A robotic mower may run only while a removable key lies in a pocket on its roof; we need 60,000 keys a year. Measure from the middle of the pocket floor's front edge, y rearward. The pocket is 68 mm wide at y = 0 and 48 at y = 35, with walls leaning out 1 degree, 3 mm corners and a 1 mm radius round the floor. An island 3.5 mm high stands in it, 36 mm wide at the front and 26 at its rear edge, y = 18. Two pins that sense rain stand 1.5 mm out of the island at x = ±4, y = 9; the key must leave them open to the sky. The roof rises from about 5 mm above the floor at the front to 11 at the rear, and the key should lie flush. Under the floor at x = 0, y = 27, a Hall switch looks for a 6 x 3 mm magnet; at x = ±18, y = 27, two 4 x 2 mm magnets lie flush in the floor to hold the key. Fingers must get it out, in rain, sun and cold.

The island decides the outline: the key becomes a U that straddles it, with 0.2 mm of gap to the pocket walls. It lives in full sun, so it is moulded in ASA. The top slopes with the roof.

The key is hollow from below, with a 2 mm top and side walls of about 2 mm, so that no thick section sinks. Three bosses carry the magnets: a 6.2 mm seat, 3.2 deep, over the Hall switch, and two of 4.2 mm, 2.2 deep, over the floor magnets. Each magnet sits 0.2 mm above the floor, so plastic takes the contact, not brittle magnet. A narrower core runs on above each seat and leaves about 2.5 mm of skin.

The bottom edges are rounded by 1 mm to clear the radius round the pocket floor. Nothing stands proud to grip, so two slots, about 1.7 mm wide and 15 long, take a fingernail.

CAD program (FreeCAD, mm):

```python
"""Safety key. A U that lies in the roof's pocket; its middle magnet closes the Hall switch under the pocket's floor.

x is the mower's left, y its rear, z up; the middle of the pocket floor's front edge, the brief's datum, lies at (0, -249, 249.5).
"""

import math
import FreeCAD as App
import Part
from FreeCAD import Vector

DRAFT = 0.7
RIB_COVE = 1.0
SIDES = (1, -1)


def both(spots):
    """Each spot on the left and on the right."""
    return [(s * p[0], *p[1:]) for p in spots for s in SIDES]


def whole(half):
    """An outline from its left half."""
    return half + [(-p[0], *p[1:]) for p in half[::-1] if p[0]]


def lean(height, draft=DRAFT):
    return height * math.tan(math.radians(draft))


def contour(points, z, inset, radius, least=0.4):
    """A polygon at height z, moved inward by inset, with round corners no tighter than least; a third figure on a corner is its own radius."""
    flat = [Vector(p[0], p[1], z) for p in points]
    turn = math.copysign(1, sum(a.cross(b).z for a, b in zip(flat, flat[1:] + flat[:1])))
    corners = []
    for k, p in enumerate(flat):
        u, v = (p - flat[k - 1]).normalize(), (flat[(k + 1) % len(flat)] - p).normalize()
        p = p + Vector(-u.y - v.y, u.x + v.x, 0) * (turn * inset / (1 + u.dot(v)))
        r = points[k][2] if len(points[k]) > 2 else radius
        r, half = max(r - inset * math.copysign(1, turn * u.cross(v).z), least), math.acos(u.dot(v)) / 2
        corners.append([p - u * (r * math.tan(half)), p + (v - u).normalize() * (r / math.cos(half) - r), p + v * (r * math.tan(half))])
    edges = []
    for corner, following in zip(corners, corners[1:] + corners[:1]):
        edges.append(Part.Arc(*corner).toShape())
        edges.append(Part.LineSegment(corner[-1], following[0]).toShape())
    return Part.Wire(edges)


def block(points, z0, z1, radius, inset=0.0, draft=DRAFT):
    """The outline extruded from z0 to z1, narrowing by the draft (widening, if that is negative)."""
    low = contour(points, z0, inset, radius)
    high = contour(points, z1, inset + lean(z1 - z0, draft), radius)
    return Part.makeLoft([low, high], True, True)


def pin(d, z0, z1, at=(0, 0), draft=DRAFT):
    """A round of diameter d at z0 that narrows toward z1 by the draft (widens, if that is negative)."""
    return Part.makeCone(d / 2, d / 2 - lean(z1 - z0, draft), z1 - z0, Vector(at[0], at[1], z0))


def hole(d, z0, z1, at=(0, 0)):
    return Part.makeCylinder(d / 2, z1 - z0, Vector(at[0], at[1], z0))


def side_view(points, x0=-260, x1=260):
    """An outline in y, z, extruded from x0 to x1."""
    outline = [Vector(x0, y, z) for y, z in points]
    return Part.Face(Part.makePolygon(outline + outline[:1])).extrude(Vector(x1 - x0, 0, 0))


KEY_MAGNET = (0, -222)
KEY_CATCHES = both([(18, KEY_MAGNET[1])])
KEY_POCKET, KEY_FLOOR = whole([(34, -249), (24, -214)]), 249.5
KEY_TOP = [(-250, 254.5), (-213, 260.5)]

flank = [(x, y, 3) for x, y in KEY_POCKET[:2]]
shape = whole([(13.7, -229.8), (19.2, flank[0][1]), *flank])
top = side_view([(KEY_TOP[0][0], 245), *KEY_TOP, (KEY_TOP[1][0], 245)])

key = block(shape, KEY_FLOOR, 265, 1.5, 0.2, -1).common(top)
key = key.makeFillet(RIB_COVE, [e for e in key.Edges if e.CenterOfMass.z < KEY_FLOOR + 0.01])  # clear of the pocket's cove
key = key.cut(block(shape, KEY_FLOOR, 265, 1.5, 2.1, 1).common(top.translated(Vector(0, 0, -2))))

pin_top = top.translated(Vector(0, 0, -1))
pins = [pin(d, KEY_FLOOR, 260, at, -0.5).common(pin_top) for d, at in [(9, KEY_MAGNET), *((7, at) for at in KEY_CATCHES)]]
key = key.fuse(pins).removeSplitter()

for d, depth, at in [(6.2, 3.2, KEY_MAGNET), *((4.2, 2.2, at) for at in KEY_CATCHES)]:
    key = key.cut(hole(d, KEY_FLOOR, KEY_FLOOR + depth, at))
    key = key.cut(pin(d - 1.2, KEY_FLOOR + 2, 256.5, at))

for s in SIDES:  # a finger nail lifts it by these slots
    key = key.cut(block([(s * 28.5, -244), (s * 26.5, -244), (s * 22.5, -229), (s * 24.5, -229)], 250, 265, 0.6, draft=1))

result = key.removeSplitter()
Part.show(result)
```
